This member runs along the top right edge of a spraying robot's body, seen from the front, and joins a frame of 25 mm square aluminium tubes, flush with their outer faces. Measured rearward from the point where its axis meets that of a strut climbing at 45° from the front, posts stand under it at 268.5, 518.5 and 709.5 mm, cross tubes meet its inner side at 18.5, 256.5, 308.5 and 709.5 mm, and a rear panel limits it to 722 mm. M5 screws enter from outside, for a side panel at 123.5, 393.5 and 683.5 mm and for the foot of a tall hoop at 569.5 and 617.5 mm, where each screw pushes with up to 400 N across its axis; ten rails are needed a year, for outdoor use.

The neighbours are 25 mm square aluminium tubes, so the rail is the same: 6063-T6, 25 x 25 x 2 mm, which welds well and comes as stock. It is sawn to 722 mm along its axis.

The front end is cut at 22.5°, half of the strut's 45°, so that both cut faces have the same outline and the weld runs evenly round the corner. The rear end is square and finishes flush with the rear post.

A 2 mm wall holds only two and a half turns of an M5 thread, so five 7 mm holes take rivet nuts. At the hoop's foot, 400 N on a 7 mm hole in a 2 mm wall is 400/14 = 29 MPa of bearing pressure. The holes pierce the outer wall only. The other three walls stay whole, and a jig sets all five positions before welding.

The part in build123d (millimetres):

```python
"""Right top rail. Origin where its axis meets the strut's; z runs rearward, y up, and -x points out of the body."""

import math
from build123d import *

BODY_HALF = 160
FRONT_Y = -90
BROW_Z = 560
DECK_Z = 650
REAR_Y = 730
SKIN = 1.5
SLOPE_DEG = 45
SLOPE_RUN = DECK_Z - BROW_Z
TUBE, TUBE_WALL = 25, 2
FRAME_HALF = BODY_HALF - SKIN
CROSS_LEN = 2 * (FRAME_HALF - TUBE)
FRAME_Z = 196  # underside of the lower rails
LOW_Z, TOP_Z = FRAME_Z + TUBE / 2, DECK_Z - SKIN - TUBE / 2
FRONT_POST_Y, REAR_POST_Y = FRONT_Y + SKIN + TUBE / 2, REAR_Y - SKIN - TUBE / 2
MID_POST_Y = (275, 525)
MITRE = SLOPE_DEG / 2
STRUT_RUN = SLOPE_RUN - 7.5
STRUT_LEN = STRUT_RUN / math.sin(math.radians(SLOPE_DEG))
STRUT_FOOT, STRUT_HEAD = (FRONT_POST_Y, TOP_Z - STRUT_RUN), (FRONT_POST_Y + STRUT_RUN, TOP_Z)
CROSSBAR_HALF = 282
PLUG_HEAD = 3  # a plug closes each end of the crossbar
CROSSBAR_LEN = 2 * (CROSSBAR_HALF - PLUG_HEAD)
CROSS_SCREW_X = 60
FLOOR_SCREW_X = 111  # beside the battery tray
FRONT_SCREW_Z = (LOW_Z, 410)
LOW_SCREW_Y, TOP_SCREW_Y, REAR_SCREW_Z = (-52, 150, 400, 690), (130, 400, 690), (240, 430, 480, 605)
RIVET_NUT_D, VENT_D = 7, 3
PLATE = 6  # motor and castor plates
BUMPER_ARM = 80
BATTERY_STOP_LEN = 190
HOOP_D, HOOP_Y, HOOP_HALF, HOOP_TOP, HOOP_CORNER, HOOP_HIP = 22, 600, 268, 1535, 90, 822
HOOP_WALL, HOOP_END = 2.5, 480  # the wall bears a push of 200 N at the top
FOOT_T = 3
FOOT_SCREW_Y = (HOOP_Y - 24, HOOP_Y + 24)
LEG_X = BODY_HALF + FOOT_T + HOOP_D / 2
HOOP_KNEE = HOOP_HIP - (HOOP_HALF - LEG_X)
TOP_NOZZLE_X, SIDE_NOZZLE_Z = 107, (885, 1156, 1392)
BOSS_SPIGOT = 8
BOX_SCREW_Z = (371, 585)
X = Vector(1, 0, 0)
Y = Vector(0, 1, 0)
SIDES = (-1, 1)
CUT = Mode.SUBTRACT
BASE = (Align.CENTER, Align.CENTER, Align.MIN)


def facing(origin, z):
    return Location(Plane(origin, z_dir=z))


def peg(d, start, way, length, mode=Mode.ADD):
    """A round boss or hole that runs from start along way."""
    with Locations(facing(start, way)):
        Cylinder(d / 2, length, align=BASE, mode=mode)


def mitre_ends(length, start, end):
    """Saws the ends of a tube along z; a positive angle moves the cut toward +z on the +y side."""
    split(bisect_by=Plane((0, 0, 0), z_dir=(0, -math.tan(math.radians(start)), 1)), keep=Keep.TOP)
    split(bisect_by=Plane((0, 0, length), z_dir=(0, -math.tan(math.radians(end)), 1)), keep=Keep.BOTTOM)


def tube(stock, length, drilled=(), start=0, end=0):
    """A frame tube ("square") or hoop tube ("round") along z. drilled: (diameter, outward direction, z) through one wall."""
    with BuildPart() as part:
        with BuildSketch(Plane.XY.offset(-TUBE)):
            if stock == "square":
                Rectangle(TUBE, TUBE)
                Rectangle(TUBE - 2 * TUBE_WALL, TUBE - 2 * TUBE_WALL, mode=CUT)
            else:
                Circle(HOOP_D / 2)
                Circle(HOOP_D / 2 - HOOP_WALL, mode=CUT)
        extrude(amount=length + 2 * TUBE)
        mitre_ends(length, start, end)
        for d, way, z in drilled:
            peg(d, (0, 0, z), way, TUBE, CUT)
    return part.part


def seats(way, places, origin=0):
    return [(RIVET_NUT_D, way, p - origin) for p in places]


def vented(length):
    return ("square", length, [(VENT_D, X, length / 2 - 40)])


RAIL_START, POST_START, HOOP_RAIL_START = FRONT_POST_Y + TUBE / 2, FRAME_Z + TUBE, MID_POST_Y[1] + TUBE / 2
RAIL_END, POST_END = REAR_POST_Y - TUBE / 2, TOP_Z - TUBE / 2
TOP_RAIL_LEN = REAR_Y - SKIN - STRUT_HEAD[0]
SIDE_LEN = HOOP_TOP - HOOP_CORNER - HOOP_HIP
CUT_LIST = {
    "Lower rail": ("square", RAIL_END - RAIL_START, seats(X, LOW_SCREW_Y, RAIL_START)),
    "Left top rail": ("square", TOP_RAIL_LEN, seats(X, TOP_SCREW_Y + FOOT_SCREW_Y, STRUT_HEAD[0]), -MITRE),
    "Right top rail": ("square", TOP_RAIL_LEN, seats(-X, TOP_SCREW_Y + FOOT_SCREW_Y, STRUT_HEAD[0]), -MITRE),
    "Front post": ("square", STRUT_FOOT[1] - FRAME_Z, seats(-Y, FRONT_SCREW_Z, FRAME_Z), 0, -MITRE),
    "Strut": ("square", STRUT_LEN, seats(X, [STRUT_LEN / 2]), -MITRE, MITRE),
    "Mid post": ("square", POST_END - POST_START, seats(X, BOX_SCREW_Z, POST_START)),
    "Rear post": ("square", POST_END - FRAME_Z, seats(Y, REAR_SCREW_Z, FRAME_Z)),
    "Hoop rail": ("square", RAIL_END - HOOP_RAIL_START, seats(X, FOOT_SCREW_Y, HOOP_RAIL_START)),
    "Cross tube": ("square", CROSS_LEN, seats(X, (-CROSS_SCREW_X, CROSS_SCREW_X), -CROSS_LEN / 2)),
    "Floor tube": ("square", CROSS_LEN, seats(X, (-FLOOR_SCREW_X, FLOOR_SCREW_X), -CROSS_LEN / 2)),
    "Beam": vented(CROSS_LEN),
    "Motor tie": vented(2 * (FRAME_HALF - PLATE)),
    "Crossbar": ("square", CROSSBAR_LEN, []),
    "Bumper": ("square", 2 * FRAME_HALF, []),
    "Bumper arm": ("square", BUMPER_ARM, []),
    "Battery stop": ("square", BATTERY_STOP_LEN, []),
    "Hoop top": ("round", 2 * (HOOP_HALF - HOOP_CORNER), [(BOSS_SPIGOT, Y, HOOP_HALF - HOOP_CORNER + s * TOP_NOZZLE_X) for s in SIDES], -MITRE, MITRE),
    "Hoop shoulder": ("round", HOOP_CORNER * math.sqrt(2), [], -MITRE, MITRE),
    "Hoop side": ("round", SIDE_LEN, [(BOSS_SPIGOT, Y, z - HOOP_HIP) for z in SIDE_NOZZLE_Z], -MITRE, MITRE),
    "Hoop knee": ("round", (HOOP_HALF - LEG_X) * math.sqrt(2), [], MITRE, MITRE),
    "Hoop leg": ("round", HOOP_KNEE - HOOP_END, [], 0, -MITRE),
}

result = tube(*CUT_LIST['Right top rail'])
```
